Service people take this cover off the front of an instrument's arm to reach a bearing; the rest of the time it keeps fingers and drips out.

Measured from the unit's rear face (x), centre plane (y) and bench (z):
- It lies on a frame and on the edges of two side walls, whose common face stands at x = 618 from z = 247 to 330, then slopes back at 45° to x = 585, z = 363.
- The walls are 2 mm thick, with outer faces at y = ±112.5. From x = 585 back to 560 their top edges run level at z = 363.
- The lid behind ends at x = 559.5, its top at z = 363. The gap between the walls must be closed up to it, flush.
- M3 nuts wait at y = ±106, z = 262; at y = 0, z = 252; and on the slope at y = ±106, x = 599.5, z = 348.5.
- It is seen by every user and gets wiped with wet cloths. 150 a year.

Two 45° bends in one 2 mm sheet of 5052-H32 follow the nose: front, slope and top. At this number a laser and a press brake need no tool of their own, and powder coat stands the wiping.

The front and slope are 225 mm wide, so they cover the edges of both walls. The top flap has to drop between the walls to lie flush with them. It is therefore narrower, 220.4 mm, which leaves 0.3 mm a side. It runs back to x = 560, half a millimetre from the lid.

The width changes just before the second bend, so the wide part ends on the slope and doesn't foul the walls' level top edges.

Five 3.4 mm holes take the M3 screws: three in the front, two in the slope. The screws on two faces hold the panel both ways, so it needs no hooks.

CAD program (OpenSCAD, mm):

```openscad
// Nose panel.

$fn = 96;

SHEET = 2;
HALF = 112.5;
INNER = HALF - SHEET;
ARM_UNDER = 238;
TOP = 363;
LID_END = 560;
NOSE_X = 618;
NOSE_UPPER = 33;
NOSE_LOWER = 9;
NOSE_SCREW_Y = 106;
NOSE_SCREW_Z = 262;
NOSE_MIDDLE_Z = 252;
NOSE_SCREW_DOWN = 14.5;
CLEAR = 3.4;
SIDES = [-1, 1];
SLANT = sqrt(0.5);
BEND = SHEET;  // inner bend radius
eps = 0.01;

corner = NOSE_X - NOSE_UPPER + SHEET;
front_bend = [NOSE_X - BEND, TOP - NOSE_UPPER - BEND * tan(22.5)];
top_bend = [corner - BEND * tan(22.5), TOP - SHEET - BEND];

function arc(centre, r, from, to, steps = 12) =
    [for (i = [0:steps])
        let (a = from + (to - from) * i / steps)
        centre + r * [cos(a), sin(a)]];

// One face of the bent sheet, out from its inner face.
function face(out) = concat(
    [[NOSE_X + out, ARM_UNDER + NOSE_LOWER]],
    arc(front_bend, BEND + out, 0, 45),
    arc(top_bend, BEND + out, 45, 90),
    [[LID_END, TOP - SHEET + out]]
);

function reversed(points) = [for (i = [len(points) - 1:-1:0]) points[i]];

// The section of the bent sheet, x across and z up.
module folded() {
    polygon(concat(face(0), reversed(face(SHEET))));
}

// Narrows the lid flange, from just below its bend, to fit between the sides.
module flange_sides() {
    reach = corner - LID_END + 5;
    for (s = SIDES)
        translate([corner + 1.5, s * (INNER - 0.3 + HALF / 2), TOP - SHEET - 1.5])
            rotate([0, -45, 0])
                translate([-reach, -HALF / 2, 0])
                    cube([2 * reach, HALF, reach]);
}

module hole(d, depth) {
    translate([0, 0, -depth - eps])
        cylinder(d = d, h = depth + 2 * eps);
}

// The nose panel's screw places, out from the nose frame's face.
module nose_screws(out) {
    x = NOSE_X - NOSE_UPPER + NOSE_SCREW_DOWN + out * SLANT;
    z = TOP - NOSE_SCREW_DOWN + out * SLANT;
    for (s = SIDES) {
        translate([NOSE_X + out, s * NOSE_SCREW_Y, NOSE_SCREW_Z])
            rotate([0, 90, 0]) children();
        translate([x, s * NOSE_SCREW_Y, z])
            rotate([0, 45, 0]) children();
    }
    translate([NOSE_X + out, 0, NOSE_MIDDLE_Z])
        rotate([0, 90, 0]) children();
}

difference() {
    rotate([90, 0, 0])
        linear_extrude(height = 2 * HALF, center = true)
            folded();
    flange_sides();
    nose_screws(SHEET) hole(CLEAR, SHEET);
}
```
